We need the cross rib at the middle of a gait trainer's base. It carries two deck rails and passes their load to two feet.

Measure from the machine's centreline and the top of the pan floor:
- The pan is 1.5 mm mild steel; its side walls' inner faces are 248.5 mm out, with a 1.5 mm inside bend radius.
- Mild steel rails, 40 wide × 30 high, run fore and aft at ±165. Their undersides are 86.8 up at the rib's front face and fall forward at 4°.
- The deck's underside is 116.8 up at that face.
- Foot blocks 50 mm square, centred at ±215, touch the front face.
- Leads pass through: 9 mm ones at −105 and +75, 28.5 up, and a 4 mm one at −118, 35.5 up.

Worst load is 1,776 N on one rail. Dry indoor use; 40 a year.

The rib and its two gussets are flat profiles between mild steel parts, so I laser cut them from 3 mm S235 and weld them in. No bend or tool is needed.

The rib is 494 mm wide, 1.5 mm clear of each wall, and its lower corners have 5 mm radii to pass the pan's bends. The top stays 2 mm under the deck, so the rails carry the deck, not this edge. Open notches 40.6 mm wide let the rails drop in from above. Their seats are set by the front face, where the sloping rail is lowest.

Two 100 × 40 mm slots pass the leads. They end 125 mm from the centreline, short of the notches at 144.7, so the plate below each rail stays whole. The foot is 50 mm outboard of the rail: 1,776 × 50 on a section 86.8 × 3 mm gives about 24 MPa.

The plate alone is too weak the other way. The feet's centres are 26.5 mm ahead of the plate's middle, and 1,776 × 26.5 on the 50 × 3 mm of plate above a foot block would give about 630 MPa, against a yield of 235; the 1.5 mm pan floor can't be trusted with the difference. So each foot has a 3 mm steel gusset, standing fore and aft on the 8 mm block at ±192, clear of the foot's stud. It is 45 mm deep at its foot and 15 mm at its top, and reaches 108 mm above the pan floor. On edge, it carries that moment at about 46 MPa.

The gusset takes the moment up to the rail beside it: rail and pan floor hold it with about 480 N each. Over the 6.7 mm from gusset to notch, that bends the 21 × 3 mm of plate beside the rail at about 100 MPa. The block reaches 23 mm sideways from gusset to foot, at about 77 MPa. That moment alone would bend the gusset's 45 × 3 mm foot flatwise at about 605 MPa, so the block is welded to the rib's front face too, and the rib takes it in its own plane.

The gussets are welded to the rib's front face first. The foot blocks go into the pan before the rib, which comes down with its gussets on them. Then the blocks are welded to the gussets and to the rib's front face, and the rails to the notches' outer sides as well as to their seats.

The part in FreeCAD (millimetres):

```python
"""Middle bulkhead, with a gusset for each foot. Heights (y) are from the ground: the top of the pan floor is at y = 16.5. The front face is at z = 3."""

from math import cos, radians, tan
import FreeCAD as App
import Part
from FreeCAD import Vector

DECK_Z, DECK_SLOPE, DECK_T = 108, 4, 8
TAPER_X = -300
PAN_Z = 15
PAN_T = 1.5
PAN_NOSE = 427
PAN_HALF = 247
PAN_NOSE_HALF = 207
FLOOR_Z = PAN_Z + PAN_T
RAIL_W = 40
RAIL_H = 30
BULKHEAD_T, BULKHEADS = 3, (-1030, -480, 140)
FOOT_BLOCK = (50, 50, 8)
FOOT_GUSSET_Y, FOOT_GUSSET_T, FOOT_GUSSET_H, FOOT_GUSSET_L = 192, 3, 108, (45, 15)  # height above the pan floor; depth at foot and top
TRACK_Y = 165


def slot(x, y, length, width):
    r = width / 2
    a = length / 2 - r
    edges = [
        Part.LineSegment(Vector(x - a, y - r, 0), Vector(x + a, y - r, 0)).toShape(),
        Part.Arc(Vector(x + a, y - r, 0), Vector(x + a + r, y, 0), Vector(x + a, y + r, 0)).toShape(),
        Part.LineSegment(Vector(x + a, y + r, 0), Vector(x - a, y + r, 0)).toShape(),
        Part.Arc(Vector(x - a, y + r, 0), Vector(x - a - r, y, 0), Vector(x - a, y - r, 0)).toShape(),
    ]
    return Part.Face(Part.Wire(edges)).extrude(Vector(0, 0, BULKHEAD_T))


def under_deck(x, depth=DECK_T):
    return DECK_Z - depth / cos(radians(DECK_SLOPE)) - x * tan(radians(DECK_SLOPE))


def bulkhead(x, way=(100, 40)):
    front = x + BULKHEAD_T
    half = PAN_HALF + min(0, (front - TAPER_X) * (PAN_NOSE_HALF - PAN_HALF) / (PAN_NOSE - TAPER_X))
    high, seat = under_deck(front) - 2, under_deck(front, DECK_T + RAIL_H)
    plate = Part.makeBox(2 * half, high - FLOOR_Z, BULKHEAD_T, Vector(-half, FLOOR_Z, 0))
    for y, r in ((FLOOR_Z, 5), (high, 3)):
        corners = [e for e in plate.Edges
                   if abs(e.CenterOfMass.y - y) < 0.01
                   and abs(abs(e.CenterOfMass.x) - half) < 0.01
                   and abs(e.CenterOfMass.z - BULKHEAD_T / 2) < 0.01]
        plate = plate.makeFillet(r, corners)
    notch_w = RAIL_W + 0.6
    cuts = [Part.makeBox(notch_w, RAIL_H + 2, BULKHEAD_T, Vector(track - notch_w / 2, seat, 0))
            for track in (-TRACK_Y, TRACK_Y)]
    cuts += [slot(way_x, 50, *way) for way_x in (-75, 75)]  # cable ways
    return plate.cut(cuts)


def make_middle_bulkhead():
    low, high = FLOOR_Z + FOOT_BLOCK[2], FLOOR_Z + FOOT_GUSSET_H
    foot, tip = (BULKHEAD_T + length for length in FOOT_GUSSET_L)
    gussets = []
    for s in (1, -1):  # gussets, which stand on the foot blocks
        x = s * FOOT_GUSSET_Y - FOOT_GUSSET_T / 2
        profile = Part.makePolygon([
            Vector(x, low, BULKHEAD_T),
            Vector(x, high, BULKHEAD_T),
            Vector(x, high, tip),
            Vector(x, low, foot),
            Vector(x, low, BULKHEAD_T),
        ])
        gussets.append(Part.Face(profile).extrude(Vector(FOOT_GUSSET_T, 0, 0)))
    return bulkhead(BULKHEADS[1]).fuse(gussets).removeSplitter()


result = make_middle_bulkhead()
Part.show(result)
```
